We need the small piece that grips the shift wire on a derailleur's link. Take the clamp screw's axis and the link's flat underside as datum.

The screw is an M5x8 socket cap screw with an 8.5 mm head, tightened to 5 N m into a nut in the link. The link is 1.5 mm thick there, and its outboard edge runs past the screw at about 5.4 mm. The wire, 1.2 mm across, passes parallel to that edge on the other side of the screw, 3.5 mm from the axis.

A hard thumb on the shifter pulls the wire with 250 N, and it may not slip. The piece must not turn with the screw while a mechanic tightens it with one hand and holds the wire with the other. It lives in spray and road salt. Quantity: 100,000 a year.

Two needs shape this piece: grip the wire, and stay put while the screw turns.

It is pressed from 2 mm DC01 strip in a progressive die and zinc plated, black. A tab, bent up with a 1 mm inside radius, stands 5 mm high beside the link's edge to stop the plate turning. Its inner face is 6.8 mm from the screw, so it drops over the edge easily. That gap has a price: while loose, the plate can turn 15 degrees or more before the tab meets the edge. Drawn flat against the link it turns 5 to 10 degrees, until the edge meets the bend. Setting it square first doesn't help, for the screw drags it through that play while both of the mechanic's hands are busy. So as drawn the plate misses the need to stay put. The link's edge must step out beside the tab, as far as the tab's outer face and 0.2 mm clear of its side, on the side to which the tightening screw drives it. With 0.15 mm of play at the screw, the tab then stops after 0.35 / 8.8 rad, about 2 degrees. The die that blanks the link can cut the step.

The groove for the wire is coined in the same die, before the hole is pierced: 1.5 mm in diameter but only 0.45 mm deep, so the wire stands proud and is squeezed first. At 3.5 mm from the axis it clears the 5.3 mm hole and still lies under the screw's head, which presses on it almost directly.

5 N m gives about 5 kN in the screw. With the plate levering on the link's edge, the wire gets 5 x 5.4 / 8.9 = 3 kN. Friction of 0.12 on two sides then holds about 730 N.

The part in CadQuery (millimetres):

```python
"""Clamp plate. z = 0 is the face under the screw's head; the link's underside lies at z = 2."""

import cadquery as cq

INNER_T = 1.5
CLAMP_AT, CLAMP_T, CLAMP_W, CLAMP_HOLE_D = (17.5, 4.7), 2, 9, 5.3
CLAMP_BEND_Y, CLAMP_BEND_R, CLAMP_END, CLAMP_TAB = -1.1, 1, 11.5, 3.5
WIRE_OFF, WIRE_GROOVE = 3.5, (1.5, 0.45)  # the groove for a 1.2 mm wire: how far from the screw, its diameter and depth

# About the screw, the tab toward +x.
reach, root = CLAMP_AT[1] - CLAMP_END, CLAMP_AT[1] - CLAMP_BEND_Y
out = CLAMP_BEND_R + CLAMP_T
height = CLAMP_T + CLAMP_TAB + INNER_T

plate = (
    cq.Workplane("XZ")
    .moveTo(reach, 0)
    .lineTo(root, 0)
    .tangentArcPoint((root + out, out), relative=False)
    .lineTo(root + out, height)
    .lineTo(root + CLAMP_BEND_R, height)
    .lineTo(root + CLAMP_BEND_R, out)
    .tangentArcPoint((root, CLAMP_T), relative=False)
    .lineTo(reach, CLAMP_T)
    .close()
    .extrude(CLAMP_W / 2, both=True)
    .faces("<X").edges("|Z").fillet(2)
    .faces("<Z").workplane(origin=(0, 0, 0)).hole(CLAMP_HOLE_D)
)

groove = (
    cq.Workplane("XZ")
    .center(-WIRE_OFF, CLAMP_T + WIRE_GROOVE[0] / 2 - WIRE_GROOVE[1])
    .circle(WIRE_GROOVE[0] / 2)
    .extrude(CLAMP_W / 2, both=True)
)

result = plate.cut(groove)
```
